- One of two arms of a fork that carries a robot's upper arm on the shoulder's roll axis, from ahead and behind.
- Datum: the roll axis, square to this part.
- Steel hub on the axis: a 28 mm end face with four places on an 18 mm circle, at 45 degrees: M5 threads on one diagonal, 4 mm dowels on the other.
- Shoulder block: its side face is in one plane with the hub's end face, lies 77 to 93 mm inboard and is 48 mm high. On its middle line are M5 threads 10 above and below, and 4 mm dowels 19 above and below. All dowels stand out by 6 mm.
- A cover stands on two M3 posts, on the axis and 31 mm inboard.
- The hub stands 1 mm proud of the turning arm.
- Armour begins 29 mm above the axis.
- Loads: 45 N m peak about the axis, or 1 kN up or down at the hub.
- 120 a year.

The 1 kN at the hub is the harder case: over 85 mm it puts 85 N m into the row of holes at the shoulder block. A 6 mm plate of 6061-T6, 48 mm high, has a section modulus of about 1,290 mm3 there, so the stress is 66 MPa.

The dowels agree with 6 mm. For 45 N m the hub's pair carries 45 / 0.018 = 2.5 kN each, or 104 MPa on the hole walls over the full thickness. They take the torque and the M5 screws only clamp. Dowel holes are 4.05 mm, so the leg lifts off when an arm is changed, and they're placed within 0.05 mm.

The shape is a flat laser-cut strip, square at the block and rounded at 24 mm about the axis, below the armour. Being flat, it keeps the 1 mm gap to the arm. The cover's posts screw into two M3 threads.

The part in FreeCAD (millimetres):

```python
"""Shoulder leg."""

import math
import FreeCAD as App
import Part
from FreeCAD import Vector

ARM_Y = 194
CLEAR = {2: 2.4, 2.5: 2.9, 3: 3.4, 4: 4.5, 5: 5.5, 6: 6.6}
DOWEL = 4
DOWEL_SLIP = DOWEL + 0.05
Z = Vector(0, 0, 1)


def pm(*sizes):
    """Each size with both signs."""
    return [s * v for v in sizes for s in (-1, 1)]


def polar(circle, count, start=45):
    return [(circle / 2 * math.cos(a), circle / 2 * math.sin(a)) for a in (math.radians(start + 360 * k / count) for k in range(count))]


def on_z(z, points):
    return [(x, y, z) for x, y in points]


def drilled(shape, mouths, d, depth, normal=Z):
    """Holes that start at the mouths, in a face that looks along normal."""
    return shape.cut([Part.makeCylinder(d / 2, depth, Vector(*p), -normal) for p in mouths])


FLANGE_T = 10
SPINDLE_L = 66
HUB_SCREWS = polar(18, 4)
ROLL_SCREWS, ROLL_DOWELS = HUB_SCREWS[::2], HUB_SCREWS[1::2]
COLUMN = (60, 50)
WAIST_T = 20
TORSO_Y = COLUMN[1] / 2 + WAIST_T
PITCH_FACE = TORSO_Y - FLANGE_T
BLOCK_Y, BLOCK_T, LEG_H, LEG_T = PITCH_FACE + SPINDLE_L, 16, 48, 6
LEG_SCREWS, LEG_DOWELS = ([(BLOCK_Y + BLOCK_T / 2 - ARM_Y, z) for z in pm(half)] for half in (10, 19))
CAP_POSTS = (-31, 0)

r = LEG_H / 2
end = BLOCK_Y - ARM_Y
outline = Part.Wire([
    Part.LineSegment(Vector(end, -r, 0), Vector(0, -r, 0)).toShape(),
    Part.Arc(Vector(0, -r, 0), Vector(r, 0, 0), Vector(0, r, 0)).toShape(),
    Part.LineSegment(Vector(0, r, 0), Vector(end, r, 0)).toShape(),
    Part.LineSegment(Vector(end, r, 0), Vector(end, -r, 0)).toShape(),
])
leg = Part.Face(outline).extrude(Vector(0, 0, LEG_T))
leg = drilled(leg, on_z(LEG_T, ROLL_SCREWS + LEG_SCREWS), CLEAR[5], LEG_T)
leg = drilled(leg, on_z(LEG_T, ROLL_DOWELS + LEG_DOWELS), DOWEL_SLIP, LEG_T)
leg = drilled(leg, [(y, 0, LEG_T) for y in CAP_POSTS], 3, LEG_T)

result = leg
Part.show(result)
```
